Elbow housing of a robot arm in spray; 150 a year. It turns on axis 3 (along y) and carries the forearm. Datum: axis 3, x forward, z up, mm.

- Reducer: face y−87, bore 208, 12×M10 on 226.
- Its motor: face y6, pilot 95, 4×M8 on 130.
- Nose: face x205, centre z200, 8×M8 on 226, 6 mm dowels at y±113; plate pilot 206.
- Rear cover: face x−70, M6 at y±87, z145/307.
- Side equipment, y−130 (x/z): M8 at −44/169, 70/186, 130/190, 168/190; M10 at x−50/76, z209/289.
- Glands (x/z): M20 at 122/116, 156/118 (y−112) and 20/190, 20/226 (y126); M8 at 156/52 (y38).
- Hose plate: face x199, M6 at y18, z14/46.
- Buffers, facing down: M8 at (166,−96,0) and (−161,−96,71), the latter tilted 1.5°.

Inside: a motor 80 square, 165 long, from x200 rearward at z253. Peak torque 2,695 N m.

The housing rides at the end of the lower arm, so every kilogram loads the shoulder. I cast it in A356, at about 40% of iron's density. 150 a year suits sand moulds.

Two cores make the hollows: one is the upper motor's room, the other the reducer's seat and the well of its motor. The upper walls are 9 mm, faces have draft, and machined faces carry 3 mm of stock.

The reducer's torque enters through twelve M10 screws: 2,695 / 0.113 / 12 = 2.0 kN each. Their threads are 24 mm deep, because aluminium needs more length than iron.

A flat panel on the near side takes all the side equipment at one height, so it is milled in one setting. Bosses 24 mm across behind the two lower M10 holes keep those blind, so an unused hole lets no water in. The four M8 holes do break through into the upper motor's room: each must hold its screw, set in thread locker that also seals the thread. A lug under the front carries the near glands, the hose plate and one buffer. A rear lug carries the other. Two M10 plugs serve the reducer's grease.

The model, in FreeCAD:

```python
"""Arm house."""

import FreeCAD as App
import Part
from FreeCAD import Vector
import math

STOCK = 3  # left on cast faces that are machined
DRAFT, LUG_DRAFT = 2, 1.5
LEAD_IN = 0.5
PITCH = {3: 0.5, 4: 0.7, 5: 0.8, 6: 1, 8: 1.25, 10: 1.5, 12: 1.75, 14: 1, 16: 2, 20: 1.5, 22: 1.5}
SMALL_DOWEL = (6, 12)  # round dowels are m6 in H7, drawn at their nominal size
ZERO_MARK = (2.5, 2.5)  # diameter and depth; a pair at each axis lines up at its zero, which sets the encoder's turn count
MOTOR_110_PILOT = 95
MOTOR_110_BOLTS = (8, 4, 130, 45)  # size, count, circle, start
MOTOR_RING_SEAT = (2.6, 1.55)
REDUCER_3_OUTSIDE, REDUCER_3_PILOT, REDUCER_3_FLANGE = 244, 208, 43
REDUCER_3_BOLTS = (10, 12, 226, 15)
BUFFER = (30, 15, 12)  # diameter, height, stud
HUB_3_Y = -130
HOUSE_REAR, HOUSE_FRONT = -70, 205
NOSE_Z, NOSE_R = 200, 128
HOUSE_ROWS = ((HOUSE_REAR - STOCK, 119, 115, 338, 3.6), (0, 121, 96, 342, 3.6), (70, 122, 84, 340, 3.3), (140, 125, 76, 335, 2.6), (HOUSE_FRONT + STOCK, NOSE_R, NOSE_Z - NOSE_R, NOSE_Z + NOSE_R, 2))
HOUSE_WALL = 9
COVER_MIDDLE = 226
COVER_SPOTS = [(y, COVER_MIDDLE + z) for y in (-87, 87) for z in (-81, 81)]
PANEL_Y = -130
PANEL = (-66, 96, 146, 306)  # x from, to, z from, to
PANEL_HOLES = ((-50, 209), (-50, 289), (76, 209), (76, 289))
PANEL_BOSS = (24, 25)  # diameter, and depth from the panel: keeps the two lower holes out of the motor room
SHELF_SPOTS = ((-44, 169), (70, 186))
ELBOW_R, ELBOW_FAR_Y = 142, 110
MOTOR_3_Y = 6
LUG_3 = (199, -112, 0)  # front, near side and underside of the buffer lug
BUFFER_3 = (166, -96)
BUFFER_3_REAR = (-161, BUFFER_3[1], 71)  # meets the lower arm before the equipment on the side panel does
SMALL_GLAND = (8, 11, 14, 4.4)
NEAR_GLANDS = ((122, 116), (156, 118))
FAR_GLANDS, FAR_GLAND_Y = ((20, 190), (20, 226)), 126
LEAD_GLAND = (156, 38, 52)  # of the solenoid valve's lead, on the far side of the buffer lug
HOSE_PLATE_SPOTS = ((18, 14), (18, 46))
NOSE_BOLTS = (8, 8, 226, 22.5)
MOTOR_PLATE = (206, 200, 212)
SIDE_BAR, SIDE_BAR_SPOTS = (112, 466, 166, 214), ((130, 190), (168, 190))
WAYS = {"+X": ((1, 0, 0), (0, 1, 0)), "-X": ((-1, 0, 0), (0, -1, 0)), "+Y": ((0, 1, 0), (-1, 0, 0)), "-Y": ((0, -1, 0), (1, 0, 0)), "+Z": ((0, 0, 1), (1, 0, 0)), "-Z": ((0, 0, -1), (1, 0, 0))}


def facing(way, x=0, y=0, z=0):
    """The plane through a point that looks that way. On upright planes the second coordinate points up."""
    normal, across = Vector(*WAYS[way][0]), Vector(*WAYS[way][1])
    return App.Placement(Vector(x, y, z), App.Rotation(across, normal.cross(across), normal, "ZXY"))


def shifted(plane, u=0, v=0, w=0):
    """The plane, moved along its own axes."""
    return plane * App.Placement(Vector(u, v, w), App.Rotation())


def placed(shape, plane):
    return shape.transformed(plane.toMatrix())


def polar(r, angle):
    return r * math.cos(math.radians(angle)), r * math.sin(math.radians(angle))


def circle_of(bolts):
    size, count, circle, start = bolts
    return [polar(circle / 2, start + 360 * k / count) for k in range(count)]


def corners(width, height):
    return [(u * width / 2, v * height / 2) for u, v in ((1, 1), (-1, 1), (-1, -1), (1, -1))]


def outline(points, radii=0, inset=0):
    """A polygon as a wire, with one radius at all its corners or {corner: radius}. An inset needs all corners rounded."""
    radii = radii if isinstance(radii, dict) else dict.fromkeys(range(len(points)), radii)
    points = [Vector(u, v, 0) for u, v in points]
    turns = []
    for k, corner in enumerate(points):
        radius = radii.get(k, 0)
        if not radius:
            turns.append([corner])
            continue
        back = (points[k - 1] - corner).normalize()
        onward = (points[(k + 1) % len(points)] - corner).normalize()
        inward = (back + onward).normalize()
        half = back.getAngle(onward) / 2
        reach = radius / math.tan(half)
        centre = corner + inward * (radius / math.sin(half))
        arc = (corner + back * reach, centre - inward * radius, corner + onward * reach)
        turns.append([centre + (p - centre) * ((radius - inset) / radius) for p in arc])
    edges = []
    for k, turn in enumerate(turns):
        edges.append(Part.LineSegment(turns[k - 1][-1], turn[0]).toShape())
        if len(turn) == 3:
            edges.append(Part.Arc(*turn).toShape())
    return Part.Wire(edges)


def spun(points, rounded=(), radius=0):
    """A solid of revolution about z from its half section (r, z); the corners listed are rounded."""
    section = Part.Face(outline(points, {k: radius for k in rounded}))
    section = section.rotated(Vector(0, 0, 0), Vector(1, 0, 0), 90)
    return section.revolve(Vector(0, 0, 0), Vector(0, 0, 1), 360)


def prism(plane, points, length, radius=0):
    return placed(Part.Face(outline(points, radius)).extrude(Vector(0, 0, length)), plane)


def drafted(plane, points, length, radius, draft=DRAFT):
    """A boss that rises from a plane with draft."""
    top = outline(points, radius, length * math.tan(math.radians(draft)))
    top = top.translated(Vector(0, 0, length))
    return placed(Part.makeLoft([outline(points, radius), top], True, True), plane)


def seat(plane, d, rise, fit=False):
    """A round cut that rises from its floor; a fit is H7, with a lead-in at its mouth."""
    r = d / 2
    wall = [(r, rise - LEAD_IN), (r + 2 * LEAD_IN, rise + LEAD_IN)] if fit else [(r, rise)]
    return placed(spun([(0, 0), (r, 0), *wall, (0, wall[-1][1])]), plane)


def flat(plane, width, height, rise, corner=0):
    """A pad that is faced; with a corner radius, a pocket."""
    return prism(plane, corners(width, height), rise, corner)


def run_out(d, kind, through):
    """How far the drill goes on under a blind thread or a blind reamed hole."""
    return 0 if through else 3 * PITCH[d] if kind == "tap" else 1 if kind == "ream" else 0


def holes(plane, spots, d, depth, kind="drill", through=False):
    """What a set of holes takes away; kind: drill, tap or ream."""
    r = d / 2
    steps = [(r, -depth - 0.5 * through)]
    extra = run_out(d, kind, through)
    if extra:
        core = r - (PITCH[d] / 2 if kind == "tap" else 0.1)
        steps += [(core, -depth), (core, -depth - extra)]
    tool = spun([(0, 0.5), (r, 0.5), *steps, (0, steps[-1][1])])
    return [placed(tool, shifted(plane, *spot)) for spot in spots]


def tapped(plane, bolts, depth):
    return holes(plane, circle_of(bolts), bolts[0], depth, "tap")


def hole_bosses(plane, spots, d, depth):
    """Round bosses that are cast behind the blind holes of a face."""
    boss = spun([(0, -depth), (d / 2, -depth), (d / 2 + 2, 0), (0, 0)], (1,), 3)
    return [placed(boss, shifted(plane, *spot)) for spot in spots]


def oval(x, half, bottom, top, fullness, wall=0):
    """A full oval across x; fullness 2 is an ellipse."""
    half, high, middle = half - wall, (top - bottom) / 2 - wall, (top + bottom) / 2
    rays = [polar(1, 360 * k / 32) for k in range(32)]
    reach = [(abs(c) ** fullness + abs(s) ** fullness) ** (-1 / fullness) for c, s in rays]
    points = [Vector(x, half * r * s, middle - high * r * c) for (c, s), r in zip(rays, reach)]
    curve = Part.BSplineCurve()
    curve.interpolate(Points=points, PeriodicFlag=True, Parameters=[float(k) for k in range(33)])
    return Part.Wire([curve.toShape()])


def house_loft(wall=0):
    return Part.makeLoft([oval(*row, wall=wall) for row in HOUSE_ROWS], True, False, False, 8)


def house_body():
    near, far = facing("-Y"), facing("+Y")
    x0, x1, z0, z1 = PANEL
    front, side, under = LUG_3
    lug = [(96, under - STOCK - 2), (front + STOCK + 1, under - STOCK - 2), (front + STOCK + 1, 142), (96, 142)]
    x, y, z = BUFFER_3_REAR
    sole = z + y * math.tan(math.radians(LUG_DRAFT))
    rear_lug = [(x - 20, sole), (x + 61, sole), (x + 71, z + 37), (x - 20, z + 22)]
    flange = HUB_3_Y + REDUCER_3_FLANGE - STOCK
    (gland_x, low), (gland_x, high) = FAR_GLANDS
    bosses = [
        placed(spun([(0, flange - 14), (ELBOW_R - 4, flange - 14), (ELBOW_R, 0), (ELBOW_R - 5, ELBOW_FAR_Y), (0, ELBOW_FAR_Y)], (3,), 10), far),
        drafted(facing("-Y", y=-40), [(x0 - 2, z0 - 6), (x1 + 4, z0 - 6), (x1 + 4, z1 + 4), (x0 - 2, z1 + 4)], -PANEL_Y + STOCK - 40, 14),
        drafted(facing("-Y", y=-60), [(x1 - 10, SIDE_BAR[2] - 6), (HOUSE_FRONT - 6, SIDE_BAR[2] - 6), (HOUSE_FRONT - 6, SIDE_BAR[3] + 6), (x1 - 10, SIDE_BAR[3] + 6)], -PANEL_Y + STOCK - 59, 8),
        drafted(near, lug, STOCK - side, 8, 1.2),
        drafted(far, flipped(lug), 40, 8, 1.2),
        drafted(near, rear_lug, STOCK - side, 5, LUG_DRAFT),
        *(drafted(facing("-Y", 168, side, height), corners(52, 13), 9, 4, 8) for height in (24, 50, 76)),
        drafted(facing("+Y", gland_x, 100, (low + high) / 2), corners(44, high - low + 44), FAR_GLAND_Y + STOCK - 100, 16, 4),
    ]
    body = house_loft()
    for boss in bosses:
        body = body.fuse(boss)
    return body.removeSplitter()


def house_rooms():
    """The motor room of axis 4, the reducer seat of axis 3, and the well of motor 3."""
    room = house_loft(HOUSE_WALL)
    room = room.common(Part.makeBox(HOUSE_FRONT - HOUSE_REAR - 42, 400, 900, Vector(HOUSE_REAR + 18, -200, -450)))
    room = room.fuse(prism(facing("+Y", y=LUG_3[1] + 20), [(-120, 22), (26 - HOUSE_FRONT, 22), (26 - HOUSE_FRONT, 160), (-120, 160)], 118, 8))
    elbow = spun([(0, -200), (ELBOW_R - 5, -200), (ELBOW_R - 5, -78), (ELBOW_R - 14, -66), (ELBOW_R - 14, 200), (0, 200)])
    room = room.cut(placed(elbow, facing("+Y")))
    x, half, bottom, top, fullness = HOUSE_ROWS[0]
    room = room.fuse(Part.Face(oval(HOUSE_REAR + 24, half, bottom + 8, top, fullness, wall=24)).extrude(Vector(-64, 0, 0)))
    room = room.fuse(Part.makeCylinder(MOTOR_PLATE[0] / 2 - 2, 80, Vector(HOUSE_FRONT - 40, 0, NOSE_Z), Vector(1, 0, 0)))
    room = room.removeSplitter().cut(hole_bosses(PANEL_FACE, PANEL_HOLES[::2], *PANEL_BOSS))
    flange, bore, pilot = HUB_3_Y + REDUCER_3_FLANGE - STOCK, REDUCER_3_PILOT / 2 - STOCK, MOTOR_110_PILOT / 2 - STOCK
    rim, floor = REDUCER_3_OUTSIDE / 2 + 4, MOTOR_3_Y + STOCK
    well = spun([(0, -160), (rim - 2, -160), (rim, flange), (bore, flange), (bore, -40), (92, -22), (pilot, -22), (pilot, floor), (84, floor), (88, floor - 6), (114, floor - 6), (118, ELBOW_FAR_Y), (117, 150), (0, 150)], (5, 10), 8)
    return room, placed(well, facing("+Y"))


def pair(spacing):
    return [(-spacing / 2, 0), (spacing / 2, 0)]


def motor_seats(face, pilot):
    """The counterbore of a motor's O-ring, and the bore for its pilot."""
    width, depth = MOTOR_RING_SEAT
    return seat(shifted(face, w=-depth), pilot + 2 * width, depth + 0.3), seat(shifted(face, w=-8), pilot, 8 - depth, True)


def flipped(spots):
    """The same spots on a plane that looks the other way."""
    return [(-u, v) for u, v in spots]


REDUCER_3_SEAT = facing("-Y", y=HUB_3_Y + REDUCER_3_FLANGE)
MOTOR_3_FACE = facing("+Y", y=MOTOR_3_Y)
PANEL_FACE = facing("-Y", y=PANEL_Y)
NOSE_SEAT = facing("+X", HOUSE_FRONT, 0, NOSE_Z)
COVER_SEAT = facing("-X", HOUSE_REAR)
BUFFER_3_FACE = facing("-Z", *BUFFER_3, LUG_3[2])
BUFFER_3_REAR_FACE = App.Placement(Vector(*BUFFER_3_REAR), App.Rotation(Vector(1, 0, 0), 180 - LUG_DRAFT))
HOSE_FACE = facing("+X", LUG_3[0])
NEAR_GLAND_FACE, FAR_GLAND_FACE = facing("-Y", y=LUG_3[1]), facing("+Y", y=FAR_GLAND_Y)
LEAD_GLAND_FACE = facing("+Y", *LEAD_GLAND)
HOUSE_SEATS = [
    flat(facing("-Y", 66, PANEL_Y, 226), 276, 176, STOCK + 2),  # side panel
    seat(REDUCER_3_SEAT, REDUCER_3_OUTSIDE + 4, STOCK + 1),  # flange face of reducer 3
    seat(shifted(REDUCER_3_SEAT, w=-49), REDUCER_3_PILOT, 49, True),  # bore of reducer 3
    *(seat(facing("-Y", x, LUG_3[1], z), 32, STOCK + 3) for x, z in NEAR_GLANDS),  # gland seats
    seat(MOTOR_3_FACE, 178, STOCK + 1),  # face of motor 3
    *motor_seats(MOTOR_3_FACE, MOTOR_110_PILOT),
    flat(facing("+Y", FAR_GLANDS[0][0], FAR_GLAND_Y, 208), 50, 86, STOCK + 1),  # gland pad
    seat(LEAD_GLAND_FACE, 32, 3.5),  # seat of the lead gland
    seat(NOSE_SEAT, 2 * NOSE_R + 6, STOCK + 1),  # nose face
    seat(facing("+X", MOTOR_PLATE[1] - 0.5, 0, NOSE_Z), MOTOR_PLATE[0], HOUSE_FRONT - MOTOR_PLATE[1] + 0.5, True),  # pilot of the motor plate
    flat(facing("+X", LUG_3[0], 16, 26), 60, 76, 6, 10),  # hose plate pad
    flat(facing("-X", HOUSE_REAR, 0, COVER_MIDDLE), 244, 232, 22, 60),  # cover face
    seat(BUFFER_3_FACE, BUFFER[0] + 4, 7),  # buffer seat
]
HOUSE_HOLES = [
    *tapped(REDUCER_3_SEAT, REDUCER_3_BOLTS, 24),  # case bolts of reducer 3
    *tapped(MOTOR_3_FACE, MOTOR_110_BOLTS, 18),  # bolts of motor 3
    *tapped(NOSE_SEAT, NOSE_BOLTS, 18),  # nose bolts
    *holes(COVER_SEAT, COVER_SPOTS, 6, 11, "tap"),  # cover screws
    *holes(PANEL_FACE, PANEL_HOLES, 10, 12, "tap"),  # equipment holes
    *holes(PANEL_FACE, SHELF_SPOTS + SIDE_BAR_SPOTS, 8, 24, "tap", True),  # shelf and side bar screws
    *holes(NEAR_GLAND_FACE, NEAR_GLANDS, 20, 14, "tap"),  # near glands
    *holes(NEAR_GLAND_FACE, NEAR_GLANDS, 17, 75, "drill", True),  # cable ways
    *holes(FAR_GLAND_FACE, flipped(FAR_GLANDS), 20, 18, "tap", True),  # far glands
    *holes(LEAD_GLAND_FACE, [(0, 0)], SMALL_GLAND[0], 14, "tap", True),  # lead gland
    *holes(HOSE_FACE, HOSE_PLATE_SPOTS, 6, 12, "tap"),  # hose plate screws
    *holes(BUFFER_3_FACE, [(0, 0)], 8, 15, "tap"),  # buffer
    *holes(BUFFER_3_REAR_FACE, [(0, 0)], 8, 14, "tap"),  # rear buffer
    *holes(NOSE_SEAT, pair(NOSE_BOLTS[2]), SMALL_DOWEL[0], SMALL_DOWEL[1] / 2 + 1, "ream"),  # nose dowels
    *holes(facing("-Y", 10 - ELBOW_R, REDUCER_3_SEAT.Base.y - STOCK - 14), [(0, 0)], *ZERO_MARK),  # zero mark
    *holes(MOTOR_3_FACE, pair(146), 10, 29, "tap", True),  # grease plugs of axis 3
]

part = house_body()
for room in house_rooms():
    part = part.cut(room)
part = part.cut(HOUSE_SEATS)
part = part.cut(HOUSE_HOLES)

result = part
Part.show(result)
```
